- Carries the drive spindle of a scrubbing roller at 1,200 rpm.
- Datum: the inner face of the deck's 4 mm side plate; distances run inward, along the spindle.
- The side plate has a 24 mm hole for the spindle, and holes for three M4 screws on a 46 mm circle, one at the top.
- To hold: two 6001 bearings (12 × 28 × 8 mm) side by side, and on the roller's side a 16 × 24 × 4 mm shaft seal.
- The roller's end face turns 8.5 mm from the datum and can float 1 mm nearer. A recess in it is 40 mm across and 16 mm deep.
- A belt pulls sideways with up to 200 N, 14 mm outside the datum.
- Dirty water and detergent on the roller's side.
- 1,000 a year.

There are only 7.5 mm between side plate and roller at the worst float, so the bearings have to sit inside the roller's recess. The flange is 7 mm thick and 55 mm across. A body 36 mm across reaches 21 mm deep, with 2 mm of air around it.

The 28 mm seat is 16 mm deep and ends at a step. Both bearings go in from the flange's side, and the side plate, whose hole is only 24 mm, closes them in without a circlip. Beyond the step a 24 mm bore takes the seal.

The belt hangs outside the bearings: 200 N there loads the outer one with 200 × 26 / 8 = 650 N. The seat must therefore stand square to the plate, so seat and flange face are turned in one chucking.

The housing is turned from 6061 bar and anodised against the detergent. The oxide lasts only between about pH 4 and 9, so the machine's manual must rule out cleaners beyond that, such as alkaline degreasers. Three M4 threads in the flange take the screws from outside.

CAD program (CadQuery, mm):

```python
"""Bearing housing. Along z from the face that lies on the side plate; y points up."""

import cadquery as cq

bearing_d = 28
bearing_w = 8
seal_w = 4
housing_seal_d = 24

seat, mouth, r = 2 * bearing_w, 2 * bearing_w + seal_w + 1, housing_seal_d / 2

# A section (radius, z) to revolve about z.
housing = (
    cq.Workplane("XZ")
    .polyline([
        (bearing_d / 2 + 0.5, 0),
        (27.5, 0),
        (27.5, 7),
        (18, 7),
        (18, mouth - 0.5),
        (17.5, mouth),
        (r + 0.5, mouth),
        (r, mouth - 0.5),
        (r, seat),
        (bearing_d / 2, seat),
        (bearing_d / 2, 0.5),
    ])
    .close()
    .revolve(360, (0, 0, 0), (0, 1, 0))
)
screw_holes = cq.Workplane("XY").polarArray(23, 90, 360, 3).circle(2).extrude(10, both=True)

result = housing.cut(screw_holes)
```
